We need the front shell of a tilting, watertight camera bar.

Datum: tilt axis, mid-length; x along it, z forward.
- Bearings: 10 mm sockets, x ±49.5 to ±54.7; lock screws press at ±52.1. Between bearing faces and shell, 10 x 1.2 O-rings need 0.95 gaps. Stop ribs, from 6.5 out, expect a 3 mm stop pointing forward.
- Room: x ±45.4; radius 11.9 behind the axis.
- Lens: 12 mm barrel, front at z 12.2, O-ring 12 x 1.5. Its holder stands on the camera board: 14.4 mm square up to z 0.65, 14.2 mm round up to z 4.55, with ears to x ±10.8 up to z 1.55.
- Seven 5 mm lamps and, at x 39.5, a 5 mm light sensor: x ±15.8, 23.7, 31.6, 39.5; potted. They stand on two boards, x ±13.6 to ±42 and 12 wide, whose fronts rest at z 4. Past x ±36.8 the boards are only 7.2 wide, and the corner next to the middle cover screw is cut off, 2 x 2.
- Rear cover: joint at z -2.95; M2 screws at (±41, ±7.5), (11.5, 7.5), (-11.5, -7.5). Its gasket is 1.1 wide, on a centre line of 86.8 x 17.8 that passes inside the screws, 2.6 from their axes.
- Camera board, 67 x 14.2, notched 4.4 round the axes of the cover screws at x ±11.5: same plane; M2 screws at (10, -5), (-10, 4.4).
- Lead fitting, right end: 5.3 body 7 long, 4 mm neck with 4 x 1 O-ring, clip 12.6 in.

0.3 N m, 100 N lead pull, IP67, -30 to 85 C. 30,000 a year.

The shell must carry screw pressure, threads and three sealing faces, so it is die-cast zinc with only the working surfaces machined. It is twelve-sided, 22 mm across flats and 90 long, with walls from 1.8 to 4 mm round the lamps. The joint lies on a facet's edge, so the sides can be drafted from there.

The journals are 9.9 mm and run out to x ±55, through the whole bearing. Collars of 12.2 mm leave the O-rings their gap. A lug on each collar makes the stop: 0.3 N m on one lug is 40 N at 7.5 mm, about 12 MPa at its root.

The lens seat is 14.4 mm, which squeezes its O-ring by 20 %, and a bezel guards the barrel. A block round the lens dams the potting. The lamp windows are 5.2 mm outside and widen inward, to lead the lamps in and let resin round them.

The right journal is reamed to 5.5 mm for the lead's O-ring (25 % squeeze), then narrows to 4.2 mm, which leaves a wall for the clip.

The model, in FreeCAD:

```python
"""Bar housing."""

from math import cos, radians, sin, tan

import FreeCAD as App
import Part
from FreeCAD import Vector

DRAFT, CORE_DRAFT, EDGE_BREAK = 1.5, 2, 0.3
WALL = 1.8
BAR_L, BAR_AF, FACETS = 90, 22, 12
BAR_R = BAR_AF / 2 / cos(radians(180 / FACETS))
SEAM_Z = -BAR_AF / 2 * tan(radians(180 / FACETS))
NOTCH_L, NOTCH_Z = 17, BAR_R * sin(radians(45))
BEZEL_D, BEZEL_Z, BEZEL_DRAFT, LENS_BORE = 15.4, 12.2, 3, 12.4
WINDOW_D, WINDOW_PITCH = 5.2, 7.9
WINDOW_X = [k * WINDOW_PITCH for k in range(2, 6)]
WINDOW_DRAFT, CEILING_Z = 5, 7  # the windows widen inward, to lead the lamps in and take potting round them
LENS_BLOCK_L, LENS_BLOCK_Z = 25.2, 2.4  # dams the potting
SEAT_D = 14.4
SEAT_Z = 6.8
SEAT_LEAD_IN = 20
SEAT_MOUTH_D = 15.2
COLLAR_D, JOURNAL_D, JOURNAL_END = 12.2, 9.9, 55
JOURNAL_CORE_D, JOURNAL_CORE_L, JOURNAL_STOCK = 3.9, 9, 0.35
LUG_W, LUG_R = 3, 8.5  # stop lug
SEAL_SEAT_D, SEAL_SEAT_DEPTH, SEAL_MOUTH_D, SEAL_LEAD_IN, LEAD_BORE = 5.5, 8.5, 6.5, 60, 4.2  # reamed H7 for a 4 x 1 O-ring
SEAT_DRILL_D, SEAT_DRILL_DEPTH = 5.3, SEAL_SEAT_DEPTH + 0.5  # ahead of the reamer
BOSS_D, REST_W, REST_GRIP = 4.8, 1.5, 1
LED_REST_X, LED_REST_L, BOARD_REST_X = (2.5 * WINDOW_PITCH, 4.5 * WINDOW_PITCH), 5, 22  # clear of the boards' live pads
CORNER_SCREW_X, MIDDLE_SCREW_X, COVER_SCREW_Y = 41, 11.5, 7.5
MIDDLE_SCREWS = [(side * MIDDLE_SCREW_X, side * COVER_SCREW_Y) for side in (-1, 1)]
COVER_SCREWS = [(i * CORNER_SCREW_X, j * COVER_SCREW_Y) for i in (-1, 1) for j in (-1, 1)] + MIDDLE_SCREWS
BOARD_SCREWS = [(10, -5), (-10, 4.4)]  # unequal, so that the sensor can't go in upside down
GASKET_LINE, GASKET_CORNER, GASKET_BYPASS = (86.8, 17.8), 1.9, 2.6  # its centre line, and that line's radius at corners and round the screws
HOUSING_LAND = 0.8
SEAL_NECK_END = 12.6
BRACKET_X = 45.4
POCKET_DEPTH = 4.1
DRILL_POINT = 118
RING_GAP = 0.95
SHOULDER_X = BRACKET_X + POCKET_DEPTH - RING_GAP
CAMERA_BOARD = (67, 14.2)
LED_H = 7
LED_Z = BAR_AF / 2 - LED_H
BAR_SCREW = (2, 6, 4, 1.6)  # ISO 7045
BAR_TAP = (1.6, 7, 5.8)


def slope(length, angle=DRAFT):
    return length * tan(radians(angle))


def outline(points):
    return Part.makePolygon(points + points[:1])


def prism(across_flats, length):
    radius = across_flats / 2 / cos(radians(180 / FACETS))
    angles = [radians((k + 0.5) * 360 / FACETS) for k in range(FACETS)]
    points = [Vector(-length / 2, radius * cos(a), radius * sin(a)) for a in angles]
    return Part.Face(outline(points)).extrude(Vector(length, 0, 0))


def rim_plan(inset, z):
    """The outline so far inside the gasket's centre line, which passes inside all the cover screws."""
    length, width = (size - 2 * GASKET_CORNER for size in GASKET_LINE)
    plan = Part.makePlane(length, width, Vector(-length / 2, -width / 2, z))
    for x, y in COVER_SCREWS:
        circle = Part.makeCircle(GASKET_BYPASS + GASKET_CORNER, Vector(x, y, z))
        plan = plan.cut(Part.Face(Part.Wire([circle])))
    return plan.Faces[0].OuterWire.makeOffset2D(GASKET_CORNER - inset).Wires[0]


def slot(x, y, z, length, width):
    """A slot's outline, lengthwise along y."""
    r, s = width / 2, (length - width) / 2
    a, b = Vector(x + r, y - s, z), Vector(x + r, y + s, z)
    c, d = Vector(x - r, y + s, z), Vector(x - r, y - s, z)
    return Part.Wire(
        [
            Part.LineSegment(a, b).toShape(),
            Part.Arc(b, Vector(x, y + s + r, z), c).toShape(),
            Part.LineSegment(c, d).toShape(),
            Part.Arc(d, Vector(x, y - s - r, z), a).toShape(),
        ]
    )


def slot_post(x, y, length, width, height):
    """A post of that size at the seam, widening upward with the draft."""
    growth = 2 * slope(height)
    return Part.makeLoft(
        [
            slot(x, y, SEAM_Z, length, width),
            slot(x, y, SEAM_Z + height, length + growth, width + growth),
        ],
        True,
        True,
    )


def led_rest_section(x, z, inset):
    dx, dy = REST_W / 2 - inset, LED_REST_L / 2 - inset
    return outline([Vector(x - dx, -dy, z), Vector(x + dx, -dy, z), Vector(x + dx, dy, z), Vector(x - dx, dy, z)])


def housing_room():
    """The housing's inside: a well for the lamps each side of the lens block, bosses and rests for the boards, and the lead-in of the O-ring's seat."""
    depth = CEILING_Z - SEAM_Z
    above = Part.makeBox(2 * BAR_L, 2 * BAR_AF, BAR_AF, Vector(-BAR_L, -BAR_AF, CEILING_Z))
    room = prism(BAR_AF - 2 * WALL, BAR_L).cut(above)

    window_h = BAR_AF / 2 - CEILING_Z
    for x in [side * x for side in (-1, 1) for x in WINDOW_X]:
        room = room.fuse(
            Part.makeCone(
                WINDOW_D / 2 + slope(window_h, WINDOW_DRAFT), WINDOW_D / 2, window_h, Vector(x, 0, CEILING_Z)
            )
        )

    rim = Part.makeLoft(
        [
            rim_plan(HOUSING_LAND, SEAM_Z),
            rim_plan(HOUSING_LAND + slope(BAR_AF / 2 - SEAM_Z), BAR_AF / 2),
        ],
        True,
        True,
    )
    room = room.common(rim)

    lens_block = Part.Face(
        outline(
            [
                Vector(-LENS_BLOCK_L / 2, -BAR_AF / 2, LENS_BLOCK_Z),
                Vector(LENS_BLOCK_L / 2, -BAR_AF / 2, LENS_BLOCK_Z),
                Vector(LENS_BLOCK_L / 2 + slope(depth), -BAR_AF / 2, LENS_BLOCK_Z + depth),
                Vector(-LENS_BLOCK_L / 2 - slope(depth), -BAR_AF / 2, LENS_BLOCK_Z + depth),
            ]
        )
    ).extrude(Vector(0, BAR_AF, 0))
    room = room.cut(lens_block)

    for x, y in BOARD_SCREWS:
        room = room.cut(slot_post(x, y + y / abs(y) * BOSS_D / 2, 2 * BOSS_D, BOSS_D, LENS_BLOCK_Z - SEAM_Z))

    for i in (-1, 1):
        for j in (-1, 1):
            x, y = i * BOARD_REST_X, j * (CAMERA_BOARD[1] / 2 + REST_GRIP)
            room = room.cut(slot_post(x, y, 4 * REST_GRIP - 2 * slope(depth), REST_W, depth))

    narrowing = slope(CEILING_Z - LED_Z, CORE_DRAFT)
    for x in [side * x for side in (-1, 1) for x in LED_REST_X]:
        room = room.cut(
            Part.makeLoft([led_rest_section(x, LED_Z, narrowing), led_rest_section(x, CEILING_Z, 0)], True, True)
        )

    lead_in = (SEAT_Z - LENS_BLOCK_Z) / 2
    return room.fuse(
        Part.makeCone(
            SEAT_MOUTH_D / 2, SEAT_MOUTH_D / 2 - slope(lead_in, SEAT_LEAD_IN), lead_in, Vector(0, 0, LENS_BLOCK_Z)
        )
    )


def lug_section(x, inset):
    y, low, high = LUG_W / 2 - inset, inset, LUG_R - inset
    return outline([Vector(x, -y, low), Vector(x, y, low), Vector(x, y, high), Vector(x, -y, high)])


def housing_body():
    """The housing as cast, without the lens bore and the journals."""
    rise = BAR_AF / 2 - NOTCH_Z
    notch = Part.Face(
        outline(
            [
                Vector(-NOTCH_L / 2, -BAR_AF, NOTCH_Z),
                Vector(NOTCH_L / 2, -BAR_AF, NOTCH_Z),
                Vector(NOTCH_L / 2 + rise, -BAR_AF, NOTCH_Z + rise),
                Vector(-NOTCH_L / 2 - rise, -BAR_AF, NOTCH_Z + rise),
            ]
        )
    ).extrude(Vector(0, 2 * BAR_AF, 0))
    bezel_h = BEZEL_Z - NOTCH_Z
    bezel = Part.makeCone(BEZEL_D / 2, BEZEL_D / 2 - slope(bezel_h, BEZEL_DRAFT), bezel_h, Vector(0, 0, NOTCH_Z))
    bezel = bezel.makeFillet(EDGE_BREAK, [e for e in bezel.Edges if e.CenterOfMass.z > BEZEL_Z - EDGE_BREAK])

    top_y = BAR_AF / 2 - slope(BAR_AF)
    drafted = Part.Face(
        outline(
            [
                Vector(-BAR_L, -BAR_AF / 2, SEAM_Z),
                Vector(-BAR_L, BAR_AF / 2, SEAM_Z),
                Vector(-BAR_L, top_y, SEAM_Z + BAR_AF),
                Vector(-BAR_L, -top_y, SEAM_Z + BAR_AF),
            ]
        )
    ).extrude(Vector(2 * BAR_L, 0, 0))
    body = drafted.common(prism(BAR_AF, BAR_L)).cut(notch).fuse(bezel).cut(housing_room())

    length = SHOULDER_X - BAR_L / 2 - JOURNAL_STOCK
    for side in (-1, 1):
        collar = Part.makeCone(
            COLLAR_D / 2,
            COLLAR_D / 2 - slope(length),
            length,
            Vector(side * BAR_L / 2, 0, 0),
            Vector(side, 0, 0),
        )
        lug = Part.makeLoft(
            [lug_section(side * BAR_L / 2, 0), lug_section(side * (BAR_L / 2 + length), slope(length))], True, True
        )
        body = body.fuse(collar).fuse(lug)
    return body


def countersunk_hole(x, diameter, mouth_d, angle, depth):
    """A hole along the bar's axis, from x toward the middle."""
    start, inward = Vector(x, 0, 0), Vector(-1, 0, 0)
    countersink = Part.makeCone(mouth_d / 2, 0, mouth_d / 2 / tan(radians(angle / 2)), start, inward)
    return Part.makeCylinder(diameter / 2, depth, start, inward).fuse(countersink)


collar_end = SHOULDER_X - JOURNAL_STOCK
housing = housing_body()
for side in (-1, 1):
    start, outward = Vector(side * collar_end, 0, 0), Vector(side, 0, 0)
    shoulder = Part.makeCylinder(COLLAR_D / 2 - slope(collar_end - BAR_L / 2), JOURNAL_STOCK, start, outward)
    journal = Part.makeCylinder(JOURNAL_D / 2, JOURNAL_END - collar_end, start, outward)
    end_edges = [e for e in journal.Edges if abs(e.CenterOfMass.x) > JOURNAL_END - EDGE_BREAK]
    housing = housing.fuse(shoulder).fuse(journal.makeChamfer(EDGE_BREAK, end_edges))

housing = housing.cut(
    Part.makeCone(
        JOURNAL_CORE_D / 2,
        JOURNAL_CORE_D / 2 - slope(JOURNAL_CORE_L, CORE_DRAFT),
        JOURNAL_CORE_L,
        Vector(-JOURNAL_END, 0, 0),
        Vector(1, 0, 0),
    )
)

housing = housing.cut(countersunk_hole(JOURNAL_END, SEAL_SEAT_D, SEAL_MOUTH_D, SEAL_LEAD_IN, SEAL_SEAT_DEPTH))
housing = housing.cut(
    Part.makeCylinder(SEAT_DRILL_D / 2, SEAT_DRILL_DEPTH, Vector(JOURNAL_END, 0, 0), Vector(-1, 0, 0))
)
housing = housing.cut(
    countersunk_hole(
        JOURNAL_END - SEAT_DRILL_DEPTH, LEAD_BORE, SEAT_DRILL_D, DRILL_POINT, SEAL_NECK_END - SEAT_DRILL_DEPTH
    )
)

for diameter, top in ((SEAT_D, SEAT_Z), (LENS_BORE, BEZEL_Z)):
    housing = housing.cut(Part.makeCylinder(diameter / 2, top - LENS_BLOCK_Z, Vector(0, 0, LENS_BLOCK_Z)))

for diameter, depth in ((BAR_SCREW[0], BAR_TAP[2]), (BAR_TAP[0], BAR_TAP[1])):
    for x, y in COVER_SCREWS + BOARD_SCREWS:
        housing = housing.cut(Part.makeCylinder(diameter / 2, depth, Vector(x, y, SEAM_Z)))

result = housing.removeSplitter()
Part.show(result)
```
